- One half of a ball-shaped roller on a pool cleaner's bumper, with the axle on it. The roller runs along steps, rungs and walls.
- Datum: the middle of an eye in the bumper strap, z along the eye's axis.
- The eye is 4 mm wide and 21 mm across, with a bore of 8.4 mm at its middle. The roller turns in it.
- The strap leaves a round space of 25.8 mm for the roller on each side.
- The other half's face lies 2.2 mm beyond the datum. It has a socket of 5 mm, 4.8 mm deep. Once joined, the halves stay together.
- Load: 6 N across the axis, in gritty pool water with no other lubricant.
- Sun and chlorine. Three to a cleaner, so 150,000 a year.

The load is small: 6 N on an axle 8 mm across in a 4 mm eye is 0.2 MPa. A plain plastic bearing is enough, and the axle can be part of this half.

The axle fills the eye with 0.2 mm of play all round. It is 4.4 mm long, so the eye also has 0.2 mm at each face. Beyond it a 5 mm pin, 4 mm long, enters the other half's socket. A small ridge on the step between them melts in an ultrasonic weld.

The outside is half of a 25 mm ball, which fits the strap's space with 0.4 mm to spare. A solid half ball would sink as it cools. I hollow it round the hub to a 2 mm wall, and a pin from the dimpled side hollows the axle too.

ASA welds well and stands the sun. Injection moulding makes the half in a simple mould that opens along the axle.

The part in build123d (millimetres):

```python
"""Roller hub."""

import functools
from math import radians, tan
from build123d import *

DRAFT, BORE_DRAFT = 1, 0.6
PLAY = 0.2  # a side, between mouldings
MELT_W, MELT_H = 0.6, 0.4  # the ridge that melts in an ultrasonic weld
ROLLER_D, ROLLER_W, ROLLER_WALL, DIMPLE_D = 25, 23, 2, 9
EYE_W = 4
AXLE_D = 8
AXLE_PIN_D = 5


def run(depth, angle=BORE_DRAFT):
    """What a draft gains over a depth."""
    return depth * tan(radians(angle))


def turned(*profile):
    """A solid about Z through the corners (r, z)."""
    with BuildPart() as part:
        with BuildSketch(Plane.XZ):
            Polygon(*profile, align=None)
        revolve(axis=Axis.Z)
    return part.part


def pin(d, root, tip, draft=BORE_DRAFT, mouth=0):
    """A pin or a cored hole along Z, d across at its tip and wider toward its root, with a chamfered mouth there."""
    r, way = d / 2 + run(abs(tip - root), draft), 1 if tip > root else -1
    lead = [(r + mouth, root), (r, root + way * mouth)] if mouth else [(r, root)]
    return turned((0, root), *lead, (d / 2, tip), (0, tip))


def melt_ring(r, z, way=1):
    """A weld's ridge round Z. It is drawn as moulded, standing into the other half, where it melts away."""
    return turned((r - MELT_W / 2, z), (r + MELT_W / 2, z), (r, z + way * MELT_H))


ROLLER_FACE = EYE_W / 2 + PLAY


def roller_shell():
    """Half a ball on +Z, hollow round a hub, with a dimple in its side."""
    r, hub = ROLLER_D / 2, AXLE_D / 2 + 0.8
    with BuildPart() as part:
        with BuildSketch(Plane.XZ):
            Circle(r)
            Circle(r - ROLLER_WALL, mode=Mode.SUBTRACT)
            Polygon((0, 0), (hub, 0), (hub + 0.2, ROLLER_W / 2 - 5), (hub + 1.6, ROLLER_W / 2 - 3), (hub, ROLLER_W / 2 - 1), (0, ROLLER_W / 2 - 1), align=None)
            Polygon((0, ROLLER_FACE), (r, ROLLER_FACE), (r, ROLLER_W / 2), (DIMPLE_D / 2, ROLLER_W / 2), (DIMPLE_D / 2 - 0.8, ROLLER_W / 2 - 2.5), (0, ROLLER_W / 2 - 2.5), align=None, mode=Mode.INTERSECT)
        revolve(axis=Axis.Z)
    return part.part


def axle_hollow():
    return pin(AXLE_PIN_D / 2, ROLLER_W / 2, 1 - ROLLER_FACE, 3 * DRAFT)


@functools.cache
def make_roller_hub():
    """The half with the axle, which runs in the strap's eye."""
    r, tip = AXLE_PIN_D / 2, -ROLLER_FACE - 4
    with BuildPart() as part:
        add(roller_shell())
        add(turned((0, ROLLER_FACE), (AXLE_D / 2, ROLLER_FACE), (AXLE_D / 2 - 0.05, -ROLLER_FACE), (r, -ROLLER_FACE), (r - 0.05, tip + 0.4), (r - 0.4, tip), (0, tip)))
        add(melt_ring((AXLE_D + AXLE_PIN_D) / 4, -ROLLER_FACE, -1))
        add(axle_hollow(), mode=Mode.SUBTRACT)
    return part.part


result = make_roller_hub()
```
